- Holds the lower end of a ladder's stile on its base bar. One shape serves left and right.
- Datum: the stile's axis where it meets the bar's flat top, square to it.
- Stile: an aluminium tube, a rounded triangle 72 mm wide and 94 mm deep, apex outward. Its inner side is flat over the middle 34 mm; its two inner corners have 9 mm radii, centred 16 mm inward and 38 mm to front and rear. Its size scatters by a few tenths.
- The tube has a 3.3 mm hole in its front and rear corners, 16 mm inward of the axis and 37 mm up.
- The bar has two 5.5 mm holes, 15 mm inward and outward of the axis.
- Inside the tube, the lowest 60 mm are free. Outside, a bracket starts 130 mm up.
- Load: 1,890 N down in the strength test.
- Rain must drain, but the tube is also an air brake: vents total at most 12 mm².
- 20,000 a year.

A cup with a floor, screw seats and drains is one moulding in PA6-GF30, which neither rusts nor needs paint. Two slides form the screw seats.

The tube stands on a 4 mm floor, so the load goes straight into the bar. The walls are about 3.7 mm at the foot; they rise to about 66 mm on the inner side and 50 mm on the outer.

Because the tube's size scatters, the seat has 0.25 mm of play all round, except at six ribs 1.5 mm wide, which crush against the tube near the floor. Two screws, at front and rear, hold the tube when the ladder is lifted.

Two bolts pass through the floor; their nuts sit inside the tube. In each inner corner a 2.5 mm hole drains into a groove 1.2 mm deep under the floor, since the bar would otherwise block it. Together the holes open 9.8 mm², within the limit.

CAD program (CadQuery, mm):

```python
"""Socket."""

import math

import cadquery as cq

ENDS = FRONT, REAR = -1, 1
DRAFT = 0.6
PLAY = 0.25
TUBE_W, APEX_R, APEX_ANGLE = 70, 20, 25
TUBE_D, BULGE, CORNER_R = 92, 11, 8
BASE_SKIN = 1
LAND = 34  # a base tube's inner side is flat and thick over this width, for the lowest rung's screws
SCREW_HOLE = 4.5
CRUSH_RIB = 1.5
SOCKET_H, SOCKET_SLOPE, SOCKET_WALL, SOCKET_TAPER, SOCKET_SCREW_Z = 58, 11, 4, 0.9, 37
SOCKET_FLOOR = 4
BOLT_HOLE = 5.5
BOLT_X = 15
SEAT_D = 9
SEAT_Y = 49.5
DRAIN_D, DRAIN_DEPTH, DRAIN_Y = 2.5, 1.2, 41
REACH = 60  # the drain grooves are cut this far to front and rear, past the socket's outer face


def corner(end=REAR):
    """Centre of a tube's rear or front corner."""
    return BULGE + CORNER_R - TUBE_W / 2, end * (TUBE_D / 2 - CORNER_R)


def outside(z, grow=0):
    """A base tube's outline at height z, grown or shrunk all round."""
    r, tip = APEX_R - CORNER_R, TUBE_W / 2 - CORNER_R
    a = math.radians(APEX_ANGLE)
    apex_x, apex_y = tip - r + r * math.cos(a), r * math.sin(a)
    side = cq.Edge.makeTangentArc(
        cq.Vector(apex_x, apex_y, 0),
        cq.Vector(-math.sin(a), math.cos(a), 0),
        cq.Vector(*corner(), 0),
    ).positionAt(0.5)
    return (
        cq.Workplane("XY", origin=(0, 0, z))
        .moveTo(apex_x, -apex_y)
        .threePointArc((tip, 0), (apex_x, apex_y))
        .threePointArc((side.x, side.y), corner())
        .lineTo(-tip, LAND / 2)
        .lineTo(-tip, -LAND / 2)
        .lineTo(*corner(FRONT))
        .threePointArc((side.x, -side.y), (apex_x, -apex_y))
        .close()
        .offset2D(CORNER_R + BASE_SKIN + grow)
    )


def drains():
    """Grooves under the socket's floor, from a hole in each corner."""
    x, y = corner()[0], DRAIN_Y - DRAIN_D
    return (
        cq.Workplane("XY")
        .pushPoints([(x, end * (y + REACH) / 2) for end in ENDS])
        .rect(2 * DRAIN_D, REACH - y)
        .extrude(DRAIN_DEPTH)
    )


def socket_seat(grow):
    return outside(SOCKET_FLOOR, grow).extrude(2 * SOCKET_H, taper=-DRAFT)


x = corner()[0]
above = (
    cq.Workplane("XY")
    .box(4 * SOCKET_H, 4 * SOCKET_H, 3 * SOCKET_H, centered=(True, True, False))
    .rotate((0, 0, 0), (0, 1, 0), SOCKET_SLOPE)
    .translate((0, 0, SOCKET_H))
)
body = outside(0, SOCKET_WALL).extrude(2 * SOCKET_H, taper=SOCKET_TAPER).cut(above)

# the tube has play, but for ribs that crush against it beside the screws and between them
ribs = (
    cq.Workplane("XY")
    .center(x, 0)
    .rarray(SEAT_D - CRUSH_RIB, 1, 2, 1)
    .rect(CRUSH_RIB, 2 * TUBE_D)
    .extrude(3 * SOCKET_H)
    .union(cq.Workplane("XY").rect(2 * TUBE_W, CRUSH_RIB).extrude(3 * SOCKET_H))
)
body = body.cut(socket_seat(0)).cut(socket_seat(PLAY).cut(ribs))

bolt_holes = cq.Workplane("XY").rarray(2 * BOLT_X, 1, 2, 1).circle(BOLT_HOLE / 2).extrude(SOCKET_H / 2)
drain_holes = (
    cq.Workplane("XY")
    .pushPoints([(x, end * DRAIN_Y) for end in ENDS])
    .circle(DRAIN_D / 2)
    .extrude(SOCKET_H / 2)
)
body = body.cut(bolt_holes).cut(drain_holes).cut(drains())

for end in ENDS:
    seat = cq.Workplane(cq.Plane((x, end * SEAT_Y, SOCKET_SCREW_Z), (1, 0, 0), (0, end, 0)))
    body = body.cut(seat.circle(SEAT_D / 2).extrude(SOCKET_WALL))
    screw = cq.Workplane(seat.plane).circle(SCREW_HOLE / 2).extrude(SOCKET_WALL, both=True)
    body = body.cut(screw)

result = body
```
